- Leads a pallet to its place under a palletizer, along the pallet's left side.
- Pallet: 1000 mm wide, 1200 mm long, 150 mm high, pushed in from the aisle by a hand pallet truck and pulled out the same way. It may enter a few centimetres off line.
- Datum: the pallet's centre line, and its final rear edge. The guiding face stands 507 mm left of the line.
- The pallet's front edge ends 1200 mm before the datum edge. The guide may start 900 mm before that edge and run to 50 mm past it.
- Concrete floor, drilled for M10 anchors.
- Load: nudges at walking pace, from 18 kg empty to about 900 kg loaded.
- One per cell, 30 a year.

A wall with a foot is enough for nudges, so the guide is one piece of 3 mm S235 sheet, laser-cut and bent. If a truck bends it, it is cheap to replace.

The wall is 100 mm high, two thirds of the pallet's height. On the truck the pallet rides higher: forks that rise to 200 mm under a deck 130 mm up lift it by 70 mm at most. Its lowest 30 mm then still meet the wall. It is straight for 735 mm. With its face at 507 mm the pallet has 7 mm of play on this side.

Both ends flare away by 35° over 95 mm. Each mouth opens 95 x sin 35° = 54 mm, which catches a pallet that enters off line and keeps its corner from hooking on an end when it leaves.

The foot points away from the pallet, 55 mm wide, with three 11 mm holes 270 mm apart. It stops 40 mm short of the flares' bends, so upright and level bends never meet. The flares' free corners are rounded to 40 mm for the sake of shins and wheels.

The part in CadQuery (millimetres):

```python
"""Left floor guide. The floor is z = 0, and the guiding face is x = 0, 507 mm left of the pallet's centre line. y runs toward the pallet's rear; y = 0, the entry flare's bend, stands 805 mm before the pallet's final rear edge."""

import math
import cadquery as cq

CLEAR = {3: 3.4, 4: 4.5, 5: 5.5, 6: 6.6, 8: 9, 10: 11, 12: 13.5, 14: 15.5, 16: 17.5}
SHEET = 3  # thickness and inside bend radius of brackets and frames
FLOOR_GUIDE_L = 735
FLOOR_GUIDE_H = 100
FLARE_L = 95
FLARE_ANGLE = 35
FLOOR_FLANGE, FLOOR_HOLE_OUT, FLOOR_HOLE_PITCH = 55, 36, 270

angle = math.radians(FLARE_ANGLE)
out, on = FLARE_L * math.sin(angle), FLARE_L * math.cos(angle)
end_x, end_y = SHEET * math.cos(angle), SHEET * math.sin(angle)  # across the sheet at a flare's end
bend = SHEET * math.tan(angle / 2)

# upright wall, flared at both ends
wall = (
    cq.Workplane("XY", origin=(0, 0, 2 * SHEET))
    .polyline([
        (-out, FLOOR_GUIDE_L + on),
        (0, FLOOR_GUIDE_L),
        (0, 0),
        (-out, -on),
        (-out - end_x, -on + end_y),
        (-SHEET, bend),
        (-SHEET, FLOOR_GUIDE_L - bend),
        (-out - end_x, FLOOR_GUIDE_L + on - end_y),
    ])
    .close()
    .extrude(FLOOR_GUIDE_H - 2 * SHEET)
    .edges("|Z and >>X[-2]").fillet(SHEET)
    .edges("|Z and >X").fillet(2 * SHEET)
)
wall = wall.edges().filter(lambda e: e.Length() < SHEET + 0.1 and e.Center().x < -out / 2).fillet(40)

# floor flange, bent out from under the wall
flange = (
    cq.Workplane("XZ", origin=(0, FLOOR_GUIDE_L - 40, 0))
    .polyline([(0, 30), (0, 0), (-FLOOR_FLANGE, 0), (-FLOOR_FLANGE, SHEET), (-SHEET, SHEET), (-SHEET, 30)])
    .close()
    .extrude(FLOOR_GUIDE_L - 80)
    .edges(cq.selectors.NearestToPointSelector((-SHEET, FLOOR_GUIDE_L / 2, SHEET))).fillet(SHEET)
    .edges("|Y and >X and <Z").fillet(2 * SHEET)
    .edges("|Z and <X").fillet(25)
)

holes = (
    cq.Workplane("XY", origin=(-FLOOR_HOLE_OUT, FLOOR_GUIDE_L / 2, 0))
    .rarray(1, FLOOR_HOLE_PITCH, 1, 3)
    .circle(CLEAR[10] / 2)
    .extrude(SHEET)
)  # for M10 floor anchors

result = wall.union(flange).cut(holes)
```
